A seal is wanted between a robot's lower arm and its lids, one on each side, so 6,000 a year. Both rims share one outline. With x from the shoulder axis to the elbow axis and y rearward: R67 round (0, 0), R50 round (345, 0), front arcs R100 hollow about (124, −113) and R150 hollow about (222, −163), rear arcs R280 about (203, −186) and R380 about (132, −286), joined by tangents.

The arm's rim is about 5 mm wide, the lid's 3 mm. Only six M4 screws, in bosses at least 12 mm wide on arm and lid, pull the lid down, at (42, −38), (−7, 56), (156, −3), (156, 84), (295, −23) and (332, 51). A steel ring round each, 7 mm outside and 2 mm high, sets the gap and must not get lost when the lid is off. Coolant and oil mist, 0 to 45 °C, and a metre of water.

The screws stand up to 179 mm apart, and a 3 mm rim bends between them. Solid rubber would push the lid up there and leak. Closed-cell nitrile foam gives way with little force and stands oil and coolant.

I take 3 mm sheet. The rings stop the lid at 2 mm, so the foam is squeezed by a third, which leaves something in hand where the lid bows. The band is 5.2 mm wide and starts 0.3 mm inside the outline, so it does not show or catch.

At each screw the band widens to a 14 mm lobe with a 6.3 mm hole. The 7 mm ring is pressed in, with about 3.5 mm of foam round it, of which the 12 mm bosses squeeze 2.5 mm. Holes die-cut in foam vary by about 0.5 mm either way. A hole only 0.2 mm smaller than the ring could thus come out at 7.3 mm and let it fall; at 6.3 mm, the widest is 6.8 mm and still grips. The shape is flat with no fine detail, so a steel-rule die cuts it in one stroke.

The model, in OpenSCAD:

```openscad
// Arm gasket.

$fn = 360;

LOWER_ARM = 345;
WALL = 5.5;
FOAM = 3; // closed-cell nitrile foam, soft enough for rims whose screws are far apart
FOAM_SEAM = 2;
GASKET_SPACER = [4.3, 7, FOAM_SEAM]; // pressed into a smaller hole in the foam at each screw, it sets the squeeze
FOAM_GRIP = 0.7; // die-cut holes vary by 0.5
ARM_OUTLINE = [[0, 0, 67], [124, -113, -100], [222, -163, -150], [LOWER_ARM, 0, 50], [203, -186, 280], [132, -286, 380]];
ARM_SCREWS = [[42, -38], [-7, 56], [156, -3], [156, 84], [295, -23], [332, 51]];

function polar(radius, angle) = radius * [cos(angle), sin(angle)];

// Direction of the normal to the line that joins circle a to circle b
function normal(a, b) =
    atan2(b.y - a.y, b.x - a.x) - acos((a[2] - b[2]) / norm([b.x - a.x, b.y - a.y]));

function positive(angle) = angle - 360 * floor(angle / 360);

// The outline that runs anticlockwise round circles [x, y, radius]; a negative radius is a hollow.
module wrap(circles, inset = 0) {
    n = len(circles);
    normals = [for (k = [0 : n - 1]) normal(circles[k], circles[(k + 1) % n])];
    polygon([
        for (k = [0 : n - 1])
            let (
                centre = [circles[k].x, circles[k].y],
                radius = circles[k][2] - inset,
                start = normals[(k + n - 1) % n],
                turn = positive(normals[k] - start) - (radius < 0 ? 360 : 0),
                steps = max(2, ceil(abs(turn) * $fn / 360))
            )
            for (i = [0 : steps])
                centre + polar(radius, start + turn * i / steps)
    ]);
}

// Children: the outline, then the opening
module gasket(screws, thick, hole, lobe) {
    linear_extrude(thick)
        difference() {
            children(0);
            difference() {
                children(1);
                for (spot = screws)
                    translate(spot) circle(d = lobe);
            }
            for (spot = screws)
                translate(spot) circle(d = hole);
        }
}

gasket(ARM_SCREWS, FOAM, GASKET_SPACER[1] - FOAM_GRIP, 2 * GASKET_SPACER[1]) {
    wrap(ARM_OUTLINE, 0.3);
    wrap(ARM_OUTLINE, WALL);
}
```
